A 35 g satellite antenna with a built-in compass has to stand well above a drone's deck, away from the battery leads. Heights are from the deck: the foot has a 6.1 mm bore from 5 to 25 mm, the holder under the antenna has a 6.1 mm bore from 160 to 172 mm, and a careless hand may push the antenna sideways with 10 N at 182 mm. The holder weighs about 10 g, and the drone's rotors hover at 2,970 rpm with its spray tank full and at about 2,400 rpm with it empty. Whatever joins the two must not disturb the compass, sits out in spray and sun, and is needed 200 times a year.

The compass rules out steel, and a 6 mm post this slender needs a strong alloy, so I take 7075 tube. It is non-magnetic, and anodising covers it against the spray.

The two bore floors set the length at 167 mm. At 6 mm outside it has 0.1 mm of play in the bores, which is a good gap for adhesive, over 20 mm at the foot and 12 mm at the top.

The wall is 0.5 mm. A push of 10 N at 182 mm bends the tube most at the foot's mouth: 10 × 157 = 1,570 N·mm. With a section modulus of 11 mm³ that is 143 MPa, under a third of what the alloy yields at. The antenna moves about 5.5 mm and springs back.

A 1 mm wall would be stiffer, but in tune with the rotors. The mast would give 3.5 mm for 10 N and has about 47 g swinging at its top (antenna, holder and a share of the tube), so it would ring at about 39 Hz. With the tank empty the rotors hover at 40 Hz, and their imbalance would shake the antenna and compass hard at the end of every flight. With 0.5 mm it rings at about 32 Hz, a fifth below the slowest hover, and any give in the deck lowers that further.

There are no holes or threads, so nothing weakens the tube where it bends. It is only sawn to length.

The model, in CadQuery:

```python
"""Mast."""

import cadquery as cq

BODY_Z, BAY_H = 488, 64
PLATE_T = 4
FLOOR_Z = BODY_Z + PLATE_T
ROOF_Z = FLOOR_Z + BAY_H
DECK_Z = ROOF_Z + PLATE_T
MAST_D = 6
MAST_WALL = 0.5  # keeps the mast's ring below the rotors' slowest hover, 40 Hz
MAST_TOP = 732
FOOT_T = 5
MAST_L = MAST_TOP - DECK_Z - FOOT_T
outside = MAST_D
bore = MAST_D - 2 * MAST_WALL
height = MAST_L

result = cq.Workplane("XY").circle(outside / 2).circle(bore / 2).extrude(height)
```
